This piece hangs a robot's leg from the hip roll drive and holds the drive that turns the thigh. Take the hip centre as datum, y backward and z up. The roll output faces forward at y = -33.5, with a 24 mm pilot, six M5 threads and two 4 mm dowels on a 38 mm circle; a cover of 45.5 mm radius lies behind it, with two corners toward the pelvis that stand 60.5 mm from the roll axis. When the leg rolls its full 30 degrees inward, one of them comes down to z = -56 on this piece. The yaw drive, 76 mm across, stands upright at y = -8. Its shoulder is at z = -108 with six M4 threads on 68 mm, its 60 mm nose reaches 9.5 mm below, its output's 20 mm pilot 12.5 mm below, and its body 44 mm above. The thigh turns on the output's face, 10.5 mm below the shoulder. The yaw drive must come out for service. A 4.7 mm lead comes forward out of the roll drive's bore and runs down to the top of the yaw drive. Covers, which fix to this piece, leave 57 mm ahead, 38 mm behind and 41 mm to each side. Either hip drive above can load it with 121 N m. Yearly need: 100, for indoor use.

The load has to pass from a face in front of the hip to a ring under the yaw drive, and the drive has to get in. A closed tube would trap it, so I use a half tube round the drive's front, open behind, milled from one 7075-T6 block.

- The room for the drive is 76.8 mm across and 60 mm high. The drive comes in from behind, raised, and drops its nose and pilot, 12.5 mm together, into the ring.
- The half tube is 7.6 mm thick in front and thins to about 2.3 mm at its edges, as far as the covers allow.
- The ring is 10 mm thick. The screw heads sit in slots, with 6 mm under them.
- The head is 7 mm thick under the M5 screws, inside a rim that stands 16 mm deep for stiffness.
- The dowels carry the torque: 121 N m / 38 mm = 3.2 kN each, or 253 MPa.

A groove in the head takes the lead from the roll drive's bore down to the yaw drive.

The part in CadQuery (millimetres):

```python
"""Upper thigh bracket. A thick head on the roll output, and a half tube round the front of the yaw drive down to its ring."""

import math
import cadquery as cq

THIGH_Y = -8  # the thigh turns ahead of the hip pitch axis
PITCH = {3: 0.5}  # ISO coarse threads
CLEARANCE = {3: 3.4, 4: 4.5, 5: 5.5}  # ISO 273 medium
LEAD_IN = 0.4
PRESS = 0.02  # a dowel's hole is this much over the dowel
FAR = 400


def outline(work, circles):
    """Draws a belt that runs anticlockwise round circles (u, v, r); a circle without radius is a sharp corner."""
    runs = []
    for (u, v, r), (p, q, t) in zip(circles, circles[1:] + circles[:1]):
        out = math.atan2(q - v, p - u) - math.acos((r - t) / math.hypot(p - u, q - v))
        c, s = math.cos(out), math.sin(out)
        runs.append(((u + r * c, v + r * s), (p + t * c, q + t * s), out))
    work = work.moveTo(*runs[-1][1])
    for (u, v, r), (_, _, came), (leave, end, goes) in zip(circles, runs[-1:] + runs[:-1], runs):
        if r:
            half = came + (goes - came) % math.tau / 2
            work = work.threePointArc((u + r * math.cos(half), v + r * math.sin(half)), leave)
        work = work.lineTo(*end)
    return work.close()


def turned(plane, origin, profile):
    """Revolves a profile about the plane's y axis."""
    return cq.Workplane(plane, origin=origin).polyline(profile).close().revolve(360, (0, 0), (0, 1))


def tapped(plane, origin, d, depth):
    """A blind thread, drilled two pitches further and ending in the drill's point."""
    core, floor = (d - PITCH[d]) / 2, depth + 2 * PITCH[d]
    tip = floor + core * math.tan(math.radians(20))
    return turned(plane, origin, [(0, 0), (0, -tip), (core, -floor), (core, -depth), (d / 2, -depth), (d / 2, 0)])


def bored(plane, origin, d, depth):
    """A seat through a plate, with a lead-in at its mouth."""
    return turned(plane, origin, [(0, 0), (0, -depth), (d / 2, -depth), (d / 2, -LEAD_IN), (d / 2 + LEAD_IN, 0)])


# hip roll drive's output
ROLL_PILOT, ROLL_BOLTS, ROLL_DOWEL = 24, 38, 4
ROLL_THICK = 7  # under the screw heads
# hip yaw drive's mount
YAW_OUTSIDE, YAW_PILOT, YAW_BOLTS = 76, 60, 68
YAW_ROOM = 60  # height in which the drive is lifted over its ring

ROLL_FACE = -33.5
YAW_FACE = -118.5
YAW_RING = YAW_FACE + 10.5
THIGH_JOG, THIGH_EAR, EAR_FLOOR, YAW_RING_THICK = -45, 4.5, 3.5, 10
THIGH_HEAD_SCREWS = [(x, THIGH_JOG + THIGH_EAR) for x in (-31, 31)]
THIGH_RING_SCREWS = [(x, THIGH_Y + 42, YAW_RING - YAW_RING_THICK / 2) for x in (-11, 11)]

front, head, plate, under, neck, ear = -54, -49.5, ROLL_FACE - ROLL_THICK, YAW_RING - YAW_RING_THICK, 26, 36.5
yaw_ring = (0, THIGH_Y, YAW_OUTSIDE / 2)
tube = [(-15, THIGH_Y - 4, 25.5), (-10, front + 24, 24), (10, front + 24, 24), (15, THIGH_Y - 4, 25.5)]

roll_face = cq.Workplane("XZ", origin=(0, ROLL_FACE, 0))
roll_plate = cq.Workplane("XZ", origin=(0, plate, 0))
yaw_under = cq.Workplane("XY", origin=(0, THIGH_Y, under))

# half tube
side = (
    cq.Workplane("YZ")
    .polyline([(front, under), (THIGH_Y - 4, under), (THIGH_Y - 4, -64), (ROLL_FACE, -64), (ROLL_FACE, 0), (front, 0)])
    .close()
    .extrude(FAR, both=True)
)
part = outline(cq.Workplane("XY", origin=(0, 0, under)), tube).extrude(THIGH_JOG - under).intersect(side)

# yaw ring
ring = [*tube, yaw_ring, (15, THIGH_Y + 42, 0), (-15, THIGH_Y + 42, 0), yaw_ring]
part = part.union(outline(cq.Workplane("XY", origin=(0, 0, under)), ring).extrude(YAW_RING_THICK))

# head
part = part.union(outline(roll_face, [(0, 0, 28), (-ear, THIGH_JOG, 0), (ear, THIGH_JOG, 0)]).extrude(ROLL_THICK))
part = part.union(outline(roll_plate, [(0, 0, 28), (-neck, THIGH_JOG, 0), (neck, THIGH_JOG, 0)]).extrude(plate - head))

# round room in which the tube passes the yaw drive
part = part.cut(cq.Workplane("XY", origin=(0, THIGH_Y, YAW_RING)).circle((YAW_OUTSIDE + 0.8) / 2).extrude(YAW_ROOM))

part = part.cut(roll_plate.circle(24).extrude(plate - head))  # room for the screws' heads

# cable way
part = part.cut(cq.Workplane("XZ", origin=(0, plate - 3.5, -15)).slot2D(30 + 9, 9, 90).extrude(plate - 3.5 - head))
part = part.cut(cq.Workplane("XZ", origin=(0, ROLL_FACE, -34)).slot2D(8 + 9, 9, 90).extrude(ROLL_FACE - head))
part = part.cut(cq.Workplane("XZ", origin=(0, ROLL_FACE, -43)).slot2D(10 + 9, 9, 90).extrude(ROLL_THICK + 5.5))

# screws in the ears and in the back of the ring
part = part.cut(roll_face.pushPoints(THIGH_HEAD_SCREWS).circle(CLEARANCE[3] / 2).extrude(ROLL_THICK))
part = part.cut(roll_face.pushPoints(THIGH_HEAD_SCREWS).circle(6.5 / 2).extrude(ROLL_THICK - EAR_FLOOR))
for point in THIGH_RING_SCREWS:
    part = part.cut(tapped("XY", point, 3, 7))

# pilot bore, bolt circle and dowel holes on the roll output
part = part.cut(bored("XY", (0, ROLL_FACE, 0), ROLL_PILOT, ROLL_THICK))
part = part.cut(roll_face.polarArray(ROLL_BOLTS / 2, 0, 360, 6).circle(CLEARANCE[5] / 2).extrude(ROLL_THICK))
part = part.cut(
    roll_face.pushPoints([(0, ROLL_BOLTS / 2), (0, -ROLL_BOLTS / 2)])
    .circle((ROLL_DOWEL + PRESS) / 2)
    .extrude(ROLL_THICK)
)

# bore and bolt circle that hold the yaw drive; the screws' heads lie in slots
part = part.cut(bored("XZ", (0, THIGH_Y, YAW_RING), YAW_PILOT, YAW_RING_THICK))
part = part.cut(yaw_under.polarArray(YAW_BOLTS / 2, 0, 360, 6).circle(CLEARANCE[4] / 2).extrude(YAW_RING_THICK))
part = part.cut(yaw_under.polarArray(YAW_BOLTS / 2 - 0.5, 0, 360, 6).slot2D(9 + 8, 8).extrude(YAW_RING_THICK - 6))

result = part
```
